- Closes the underside of a spray head, carries its motor, and drops liquid onto the disc that spins below. Datum: the housing's lower face, on the motor's axis; z runs up.
- Housing: a 42 mm spigot from z = 0 to 4.2, with a 1 mm O-ring in a groove 40.5 mm across, then a 44 mm body. A 3 mm liquid passage opens in its face at radius 17.5, with a small O-ring round it. Three M3 threads lie at the same radius, 60, 180 and 300 degrees from it.
- Motor: stands at z = 0, with M3 threads 9.5 mm to either side of the axis, on the line square to the passage.
- Shaft collar, turning: 5.4 mm across down to z = −2.5, then 10 mm.
- Disc: top at z = −5, up to 20,000 rpm, with its liquid trough from radius 7 to 19.5.
- 1.25 l/min of farm chemicals.
- 1,600 a year.

This is a shallow cup. I turn it from 6061 bar, drill it in a jig and anodise it against the chemicals.

The floor is 4 mm thick, which leaves 1 mm to the disc. Liquid passes straight through a 3 mm hole and falls into the trough, with hardly any gap in which to spread. The floor's flat upper face presses the passage's O-ring.

A rim rises 4 mm round the housing's spigot. Its 42 mm bore squeezes the large O-ring by a quarter, so neither spray nor washing water reaches the motor from the side. Outside, the cup is 47 mm across.

Everything underneath has to be flush beside a disc at 20,000 rpm, so all five screws are countersunk. The shaft's collar would touch a plain floor. It runs in an 11 mm recess, 2 mm deep, with 0.5 mm of air round and above it. Over that, the hole narrows to 7 mm, which leaves little way up to the bearing.

CAD program (CadQuery, mm):

```python
"""Distributor."""

import math
import cadquery as cq

EDGE = 0.5  # chamfer of the outer edges
CLEAR = {3: 3.4, 4: 4.5}
HOUSING_SPIGOT = 42
HOUSING_SPIGOT_H = 4
PASSAGE_R = 17.5
PASSAGE_D = 3
HOUSING_SCREWS = [(PASSAGE_R * math.cos(math.radians(a)), PASSAGE_R * math.sin(math.radians(a))) for a in (60, 180, 300)]
DISTRIBUTOR_D, DISTRIBUTOR_T = 47, 4
SHAFT_WAY = 7
FLANGE_RECESS = (11, 2)
SPINNER_SCREWS = [(0, -9.5), (0, 9.5)]


def half_section(outside, inside):
    """The section of a turned piece from its (diameter, z) outside and inside, both listed from the bottom up."""
    points = [(d / 2, z) for d, z in [*outside, *inside[::-1]]]
    return cq.Workplane("XZ").polyline(points).close()


def plain(d, low, high, edge=EDGE):
    """A diameter with both edges broken; a negative edge opens the mouths of a bore."""
    return [(d - 2 * edge, low), (d, low + abs(edge)), (d, high - abs(edge)), (d - 2 * edge, high)]


def sunk(thread):
    """The countersink for a screw's head."""
    return round(2.24 * thread + 0.1, 1)


DISTRIBUTOR_OUT = plain(DISTRIBUTOR_D, -DISTRIBUTOR_T, HOUSING_SPIGOT_H)
RECESS_TOP = FLANGE_RECESS[1] - DISTRIBUTOR_T
DISTRIBUTOR_IN = [(FLANGE_RECESS[0], -DISTRIBUTOR_T), (FLANGE_RECESS[0], RECESS_TOP), (SHAFT_WAY, RECESS_TOP), (SHAFT_WAY, 0),
                  (HOUSING_SPIGOT, 0), (HOUSING_SPIGOT, HOUSING_SPIGOT_H - 0.8), (HOUSING_SPIGOT + 0.8, HOUSING_SPIGOT_H)]

result = (
    half_section(DISTRIBUTOR_OUT, DISTRIBUTOR_IN)
    .revolve(360, (0, 0, 0), (0, 1, 0))
    .faces("<Z").workplane(origin=(0, 0, 0))
    .pushPoints([(PASSAGE_R, 0)])
    .hole(PASSAGE_D)
    .faces("<Z").workplane(origin=(0, 0, 0))
    .pushPoints(HOUSING_SCREWS + SPINNER_SCREWS)
    .cskHole(CLEAR[3], sunk(3), 90)
)
```
